Inside a robot's hollow ball head, a circuit board with two lit eyes needs a support. All places are from the ball's centre.
- Ball: 143.5 mm inside radius, with a flat floor at 134.5 mm below, 100 mm across.
- Floor: an M8 screw 24 mm forward clamps head and support to the neck; its head bears on the support. A 6 mm dowel stands 31 mm behind, and a 32 mm cable opening lies 8 mm behind.
- Board: 138 × 64 mm, about 0.1 kg, its rear face 90.4 mm forward and its middle 32 mm below. Two M3 holes on the centreline, 24 mm above and below its middle. Parts on the rear are up to 6 mm high; plugs stand beyond 43 mm to each side.
- Support and board go in together through a rear opening, 176 × 157 mm, which the strips bonded behind its sides narrow to 140 mm.
- Seen through a smoked window.
- 200 a year.

One bent strip can reach from floor to board: 2 mm aluminium 5052, laser-cut, and painted black so that it doesn't show behind the window.

A round foot of 76 mm lies on the floor with holes of 9, 32 and 6.2 mm. The M8 that holds the head clamps it, and the dowel stops it from turning, so it needs no screw of its own.

A plain L would have its corner √(82² + 134²) = 157 mm from the centre, outside the ball. So the strip rises at 45° from the foot and then stands upright; its upper bend stays within 126 mm of the centre and its lower one within 142, just inside the ball.

The upright is 28 mm wide, well inside the plugs. It stands 8 mm behind the board, which leaves 2 mm over the tallest part. Two 4.2 mm holes, 48 mm apart, take pressed-in M3 standoffs, so the board is screwed on from one side.

The model, in build123d:

```python
"""Eye bracket."""

from build123d import *

SIDES = (1, -1)  # left, right
Y = Vector(0, 1, 0)
Z = Vector(0, 0, 1)
CLEAR = {3: 3.4, 4: 4.5, 5: 5.5, 6: 6.6, 8: 9}  # ISO 273, medium
WALL = 3.5
HEAD_FLAT = 138
NECK_HOLES_Y = NECK_SCREW_Y, NECK_CABLE_Y, NECK_DOWEL_Y = -24, 8, 31  # the screw is driven from above, through a hole in the top of the ball
NECK_OPENING = 32
DOWEL_D = 6
HEAD_HOLES = (CLEAR[8], NECK_OPENING, DOWEL_D + 0.2)
EYE_Z = -32
EYE_FACE = -100
MATRIX_H = 8
SHEET_T = 2
BOARD_T, STANDOFF_D, STANDOFF_L = 1.6, 4.2, 10
EYE_HOLES = [(0, t * 24) for t in SIDES]


def at(origin, z_dir=Z, x_dir=None):
    return Plane(origin=Vector(origin), z_dir=z_dir, x_dir=x_dir).location


def bent(line, t, plane):
    """The section of sheet t thick, bent at an inside radius of t, that lies to the left of the line."""
    points = [Vector(p) for p in line]
    ways = [(b - a).normalized() for a, b in zip(points, points[1:])]
    lefts = [Z.cross(w) for w in (ways[0], *ways, ways[-1])]
    inner = [p + (a + b) * (t / (1 + a.dot(b))) for p, a, b in zip(points, lefts, lefts[1:])]
    with BuildSketch() as section:
        Polygon(*points, *inner[::-1], align=None)
        for k in range(1, len(points) - 1):
            to_left = ways[k - 1].cross(ways[k]).Z > 0
            for corner, radius in ((points[k], t * (1 + to_left)), (inner[k], t * (2 - to_left))):
                fillet(section.vertices().sort_by_distance(corner)[0], radius)
    return plane * section.sketch


def neck_holes(sizes, mode=Mode.ADD):
    for y, d in zip(NECK_HOLES_Y, sizes):
        with Locations((0, y)):
            add(Face(Wire.make_circle(d / 2)), mode=mode)


EYE_BOARD_Y = EYE_FACE + MATRIX_H
EYE_BRACKET_Y = EYE_BOARD_Y + BOARD_T + STANDOFF_L  # its back face

floor, knee, width, foot = WALL - HEAD_FLAT, 42, 28, 38
section = bent([(EYE_BRACKET_Y - SHEET_T, EYE_Z + 32), (EYE_BRACKET_Y - SHEET_T, floor - EYE_BRACKET_Y + SHEET_T - knee), (-knee, floor), (0, floor)], SHEET_T, Plane.YZ)
with BuildPart() as bracket:
    extrude(section, width / 2, both=True)
    with BuildSketch(Plane.XY.offset(floor)):
        Circle(foot)
    extrude(amount=SHEET_T)
    with BuildSketch(Plane.XY.offset(floor)):
        neck_holes(HEAD_HOLES)
    extrude(amount=SHEET_T, mode=Mode.SUBTRACT)
    with Locations(*[at((x, EYE_BRACKET_Y, EYE_Z + z), Y) for x, z in EYE_HOLES]):
        Hole(STANDOFF_D / 2, SHEET_T)

result = bracket.part
```
